We need the transparent front of a panel ammeter, 20,000 a year. Heights are from the panel's face, positions from the face's centre.

It drops into the base's rim, a square with bowed sides, 63.7 mm across inside, from height 2 to 5. Ribs in the rim narrow it to 63.2. Windows 9 mm wide at x = ±15, in the top and bottom sides, leave catches with their undersides at 3.8. The bottom side has a central notch 7.5 wide.

Inside, the pointer sweeps up to height 8.0, the bearing screw at (0, −9) reaches 9.7, and two screw heads 4.2 across at (±19.5, −9) reach 7.9. A thumb on the window must not reach the bearing.

At (0, −14) a zero adjuster with a 4 mm journal turns in a 4 × 1 O-ring; its flange rests on the front face at 13. An opaque mask is bonded over the lower half and must be located. Air −20 to 60 °C, dusty.

The cover must be clear, spring into its catches and take a thumb, so it is injection moulded in clear polycarbonate with a nearly even wall, 1.5 mm thick and 1.7 in the crown's sides.

- The skirt is 63.4 across, so the rim's ribs grip it by 0.1 a side.
- Four barbs, 8 wide and 0.6 proud, have a 23° lead-in. They end at 3.7, which leaves 0.1 under the catches.
- A 6 mm lug on the bottom edge enters the notch, so the cover goes in one way only.
- Two 3 mm bumpers reach down to 8.2, about 0.3 above the screw heads. The window, its inside at 11.5, has 1.8 to go before the bearing screw. A press lands on the heads first.
- The O-ring's gland is 5.5 across. Round a 4 mm journal that leaves 0.75 for a 1 mm cord, a 25% squeeze. Its mouth is chamfered to let the cord in.
- Two pegs at (±14, −14) place the mask.

The part in FreeCAD (millimetres):

```python
"""Cover."""

import math

import FreeCAD as App
import Part
from FreeCAD import Vector

FACE = 68
CORNER = 0.947  # span of the corners over span of the bowed sides
WALL = 2
DRAFT = 1
SKIRT, SKIRT_R, COVER_WALL = 63.4, 1.6, 1.5
STEP_Z, COVER_Z = 8.5, 13
CROWN, CROWN_TOP, CROWN_EDGE = 60.4, 58.8, 1
FACET_D, FACET_SLOPE = 80, 33  # the cone that cuts the crown's four corners
BARB_X = 15
BARB_W = 8
BARB_OUT = 0.6
BARB_Z = 3.7
LUG_W, LUG_OUT = 6, 0.5  # carries the gate, and lets the cover into the rim one way only
PEG_X, PEG_D, PEG_H = 14, 2.5, 0.8
KNOB_DROP = 5
JOURNAL_D, JOURNAL_Z, GLAND_D, GLAND_H, GLAND_BOSS_D = 4, 10.6, 5.5, 1.4, 7.8
LEAD_IN = (0.4, 20)
BUMPER_D, BUMPER_Z = 3, 8.2  # a push on the window lands on the dial's screws, and not on the jewel
AXIS_Y = -9
DIAL_SCREW_X = 19.5
KNOB_Y = AXIS_Y - KNOB_DROP


def pair(x, y=0):
    return [(-x, y), (x, y)]


def post(d, z0, z1, draft=0.0, at=((0, 0),)):
    """A round boss or hole at each point, d across at z0, that narrows toward z1."""
    axis, h = Vector(0, 0, z1 - z0), abs(z1 - z0)
    solids = []
    for x, y in at:
        base = Vector(x, y, z0)
        if draft:
            top_r = d / 2 - h * math.tan(math.radians(draft))
            solids.append(Part.makeCone(d / 2, top_r, h, base, axis))
        else:
            solids.append(Part.makeCylinder(d / 2, h, base, axis))
    return solids[0] if len(solids) == 1 else Part.makeCompound(solids)


def bowed(size, r, z):
    """The square with bowed sides that base, cover and dial share."""
    c, h = CORNER * size / 2, size / 2
    side_r = (c**2 + (h - c) ** 2) / (2 * (h - c))
    m = side_r - h  # the centre of the right side's arc is at (-m, 0)
    p = (math.sqrt(2 * (side_r - r) ** 2 - m**2) - m) / 2  # the corner's centre is at (p, p)
    k = side_r / (side_r - r)
    tx, ty = (p + m) * k - m, p * k  # where side and corner meet
    q = p + r / math.sqrt(2)

    side = [(tx, -ty), (h, 0), (tx, ty)]
    corner = [(tx, ty), (q, q), (ty, tx)]
    edges = []
    for _ in range(4):
        for points in (side, corner):
            edges.append(Part.Arc(*[Vector(x, y, z) for x, y in points]).toShape())
        side = [(-y, x) for x, y in side]
        corner = [(-y, x) for x, y in corner]
    return Part.Wire(edges)


def slab(*levels):
    """A bowed block through levels of (size, corner radius, z)."""
    return Part.makeLoft([bowed(size, r, z) for size, r, z in levels], True, True)


def crown(depth, r, z):
    """The cover's crown with its corner facets, depth below its outer face, from z up."""
    slope = math.radians(FACET_SLOPE)
    facet_d = FACET_D + 2 * (STEP_Z - z) * math.tan(slope) - 2 * depth / math.cos(slope)
    block = slab((CROWN - 2 * depth, r, z), (CROWN_TOP - 2 * depth, r, COVER_Z - depth))
    return block.common(post(facet_d, z, COVER_Z, FACET_SLOPE))


def edges_at(shape, z):
    """The edges that lie level at height z."""
    return [e for e in shape.Edges if all(abs(v.Z - z) < 1e-3 for v in e.Vertexes)]


inner = 2 * COVER_WALL

# barbs, with a lead-in of 23 degrees
barbs = slab(
    (SKIRT - 0.1, SKIRT_R, WALL),
    (SKIRT + 2 * BARB_OUT, SKIRT_R, BARB_Z - 0.2),
    (SKIRT + 2 * BARB_OUT, SKIRT_R, BARB_Z),
).common(
    Part.makeCompound(
        [
            Part.makeBox(BARB_W, 2 * FACE, 2 * COVER_Z, Vector(x - BARB_W / 2, y - FACE, -COVER_Z))
            for x, y in pair(BARB_X)
        ]
    )
)

lug = Part.makeBox(
    LUG_W, 2 * LUG_OUT, BARB_Z - WALL, Vector(-LUG_W / 2, -SKIRT / 2 - LUG_OUT, WALL)
)

cover = crown(0, SKIRT_R, STEP_Z)
cover = cover.makeFillet(CROWN_EDGE, edges_at(cover, COVER_Z))
cover = (
    cover.fuse(slab((SKIRT, SKIRT_R, WALL), (SKIRT, SKIRT_R, BARB_Z), (SKIRT - 0.2, SKIRT_R, STEP_Z)))
    .fuse(barbs)
    .fuse(lug)
    .cut(slab((SKIRT - inner, 0.8, WALL), (SKIRT - inner - 0.2, 0.8, STEP_Z - COVER_WALL)))
    .cut(crown(COVER_WALL, 0.8, STEP_Z - COVER_WALL))
)
cover = cover.makeFillet(COVER_WALL / 3, edges_at(cover, COVER_Z - COVER_WALL))

knob = [(0, KNOB_Y)]
cover = (
    cover.fuse(post(GLAND_BOSS_D, COVER_Z - COVER_WALL, JOURNAL_Z, DRAFT, at=knob))
    .cut(post(GLAND_D, COVER_Z, COVER_Z - GLAND_H, at=knob))
    .cut(post(GLAND_D + 0.3, COVER_Z, COVER_Z - LEAD_IN[0] - 0.1, LEAD_IN[1], at=knob))
    .cut(post(JOURNAL_D + 0.2, COVER_Z, JOURNAL_Z, at=knob))
    .fuse(post(BUMPER_D, COVER_Z - COVER_WALL, BUMPER_Z, DRAFT, at=pair(DIAL_SCREW_X, AXIS_Y)))
    .fuse(post(PEG_D, COVER_Z, COVER_Z + PEG_H, DRAFT, at=pair(PEG_X, KNOB_Y)))
)

result = cover.removeSplitter()
Part.show(result)
```
